A cap closes each end of the rear axle on a child's tricycle and keeps the wheel on. It is also the outermost point of the toy, at shin height, so it must be blunt.

Zero is the cap's inboard face. The wheel's hub ends 0.5 mm inboard of it, with a face 24 mm in diameter; on one side of the toy the hub turns against the cap. The axle is a 14 mm bar that reaches 10.5 mm outboard of zero and has a 1 mm chamfer. A 4 mm cross hole goes through it at 5 mm.

In a slide the wheel can push outward with up to 250 N. The cap must come off again for work on the wheel. It lives outdoors and gets knocked. 600 a year.

The cap has to catch the hub, hold 250 N and hurt nobody. It is turned from mild steel bar, 25 mm in diameter, so that it covers the whole of the hub's 24 mm face. After a 4 mm land it tapers towards 18 mm at the tip, and a 2.5 mm radius takes off the last edge.

The bore is 14.2 mm, an easy slide over the axle. It is 11.5 mm deep for 10.5 mm of axle, so the bar cannot bottom before the cross holes line up. Overall length is 15 mm, which leaves a closed end.

A 4 mm spring pin through cap and axle carries the side push in double shear and can be driven out with a punch. The cap is a little over 24 mm across there, so a 20 mm pin ends about 2 mm below the surface at both sides. The tip has a small centre dimple.

The model, in CadQuery:

```python
"""Axle cap."""

from math import radians, tan
import cadquery as cq

AXLE_BORE = 14.2
PIN_D = 4
CAP_D, CAP_TIP_D, CAP_L = 25, 18, 15
CAP_LAND, CAP_EDGE, CAP_DIMPLE = 4, 2.5, 4
CAP_SEAT, CAP_PIN = 11.5, 5

cap = (
    cq.Workplane("XZ")
    .polyline([(0, 0), (CAP_D / 2, 0), (CAP_D / 2, CAP_LAND), (CAP_TIP_D / 2, CAP_L), (0, CAP_L)])
    .close()
    .revolve(360, (0, 0), (0, 1))
    .faces(">Z")
    .edges()
    .fillet(CAP_EDGE)
)

bore = cq.Workplane("XY").circle(AXLE_BORE / 2).extrude(CAP_SEAT)
dimple = (
    cq.Workplane("XZ")
    .polyline([(0, CAP_L - CAP_DIMPLE / 2 * tan(radians(30))), (CAP_DIMPLE / 2, CAP_L), (0, CAP_L)])
    .close()
    .revolve(360, (0, 0), (0, 1))
)
pin = cq.Workplane("YZ", origin=(0, 0, CAP_PIN)).circle(PIN_D / 2).extrude(CAP_D, both=True)

result = cap.cut(bore).cut(dimple).cut(pin)
```
